Under the lidar of a driverless van, two small cameras look forward and back from inside a plastic cover. They need a common support on the lidar's mast.

Datum: the mast's axis, x forward.

- Mast: square steel tube, 40 by 40 mm, open at the top until this part is on
- Cameras: 55 g each, base 24 mm long and 30 mm wide, one M5 thread in the middle of the base
- Camera positions: x 147 looking forward, x -43 looking back, both at y 0 and at the same height
- Screws come from below
- Room inside the cover: 210 mm forward, 85 mm back, 75 mm to each side
- Road vibration; the picture must stay steady
- Some rain enters the cover
- 1,500 needed each year

Both cameras sit at one height, so one flat plate threaded over the mast holds the pair in line. It is 3 mm mild steel, laser cut, and goes over the open top through a square hole before being welded. The hole is 41 mm, because ordinary 40 mm square tube may measure up to 40.5 mm: with a 40.3 mm hole, the plate would jam by 0.2 mm on some masts.

The plate runs from x -55 to x 161, which covers both camera bases, and is 56 mm wide. That leaves 7.5 mm of metal on each side of the mast to tie front and back together.

The forward camera is the critical one, 127 mm from the mast's face. There the plate's stiffness is 3 × 210,000 × 126 / 127³ = 39 N/mm. With the camera and its share of the plate, about 0.1 kg, it vibrates near 100 Hz, above the body's shaking.

Each camera has one 5.5 mm hole. The corners are rounded to 12 mm, and the plate is powder coated with the mast.

The part in CadQuery (millimetres):

```python
"""Camera shelf. The mast's axis stands at x = LIDAR_X, y = 0; the plate's underside lies on z = 0."""

import cadquery as cq

LIDAR_X = 1643
MAST = (40, 40, 2)
MAST_PLAY = 1  # ordinary tube may measure up to 40.5
MAST_CAMERAS = [(1790, 0, 0), (1600, 0, 180)]

x0, x1 = MAST_CAMERAS[1][0] - 12, MAST_CAMERAS[0][0] + 14

result = (
    cq.Workplane("XY")
    .center((x0 + x1) / 2, 0)
    .rect(x1 - x0, 56)
    .extrude(3)
    .edges("|Z")
    .fillet(12)
    .cut(
        cq.Workplane("XY")
        .center(LIDAR_X, 0)
        .rect(MAST[0] + MAST_PLAY, MAST[1] + MAST_PLAY)
        .extrude(3)
    )
    .cut(
        cq.Workplane("XY")
        .pushPoints([c[:2] for c in MAST_CAMERAS])
        .circle(5.5 / 2)
        .extrude(3)
    )
)
```
